In our dolly clamp, two soft pads press on the dolly's rim. They need a carrier that moves a little against the jaw bar behind it, so that a switch feels what the jaw meets, whether rim or finger.

Take the middle between two guide rods as datum. The rods are 12 mm thick, stand at x ±28, and have M6 threads in their ends; they must be fixed to the carrier. The pads are 30 mm across and 15 high, with M6 studs 6 mm long, centred at x ±20, z −27. The jaw bar is 76 mm wide and reaches from z −47 to 23, with corners of 6 mm radius. Two springs push from it at x ±26, z −35 with 41 N each, and the switch's plunger touches at x 11.5, z −37. The bar follows up after 1 mm, and can then press with 1,000 N.

Side walls at x ±64 need a 25 mm finger gap. Make 30 a year for a wet area.

Anything the jaw meets has to be felt through the springs, so the carrier must hide the whole bar. I give it the bar's own outline, 76 × 70 mm with 6 mm corners. That also keeps 26 mm to the side walls.

A flat plate is enough, laser-cut from 6 mm stainless steel. The thickness suits the pads: their 6 mm studs fill two tapped M6 holes and don't stick out toward the bar. Steel holds such a short thread better than aluminium, and stainless needs no paint where plunger and springs rub.

Two 6.6 mm holes at x ±28 take the screws into the guide rods. Their heads lie on the pads' side, but the pads stand 15 mm proud, so the rim doesn't reach them.

Until the switch opens, the plate carries only the springs' 82 N. If the bar is driven on, it lies flat against the plate and backs it up under the full 1,000 N.

The part in build123d (millimetres):

```python
"""Pad plate. Covers the whole bar, so that whatever the jaw meets, it meets through the springs.

Drawn lying on its bar side: y runs up from the lower edge, and the middle between the guide rods lies at y = 47.
CLAMP_Z, PAD_BAR_Z and PAD_Z are heights above the floor."""

from build123d import *

HITCH_T = 6
LONG_GRIP = 70
CLAMP_Z = 165
CLAMP_ROD_X = 28
PAD_BAR = (76, 20, LONG_GRIP)
PAD_BAR_Z = 118
PAD_X = 20
PAD_Z = 138
CLEAR = {3: 3.4, 4: 4.5, 5: 5.5, 6: 6.6, 8: 9, 10: 11}  # ISO 273 medium
LEAD_IN = 0.5
UP = (0, 0, 1)
SIDES = (1, -1)
CUT = Mode.SUBTRACT


def outline(corners):
    """A polygon whose corners (x, y, radius) are rounded."""
    with BuildSketch() as sketch:
        Polygon(*[c[:2] for c in corners], align=None)
        for x, y, radius in (c for c in corners if len(c) == 3):
            fillet(sketch.vertices().sort_by_distance((x, y, 0))[0], radius)
    return sketch.sketch


def both_sides(half):
    """The corners of a shape that is symmetric about x = 0."""
    return [*half, *[(-c[0], *c[1:]) for c in reversed(half)]]


def holes(places, d, depth=None, lead_in=False):
    with Locations(*places):
        if lead_in:
            CounterSinkHole(d / 2, d / 2 + LEAD_IN, depth, 90)
        elif depth:
            Cylinder(d / 2, depth, align=(Align.CENTER, Align.CENTER, Align.MAX), mode=CUT)
        else:
            Hole(d / 2)


def mirrored(spots):
    return [(s * x, y) for x, y in spots for s in SIDES]


def pad_outline():
    return outline(both_sides([(PAD_BAR[0] / 2, 0, 6), (PAD_BAR[0] / 2, PAD_BAR[2], 6)]))


with BuildPart() as plate:
    extrude(pad_outline(), HITCH_T, dir=UP)
    holes(mirrored([(CLAMP_ROD_X, CLAMP_Z - PAD_BAR_Z)]), CLEAR[6])
    holes(mirrored([(PAD_X, PAD_Z - PAD_BAR_Z)]), 6)

result = plate.part
```
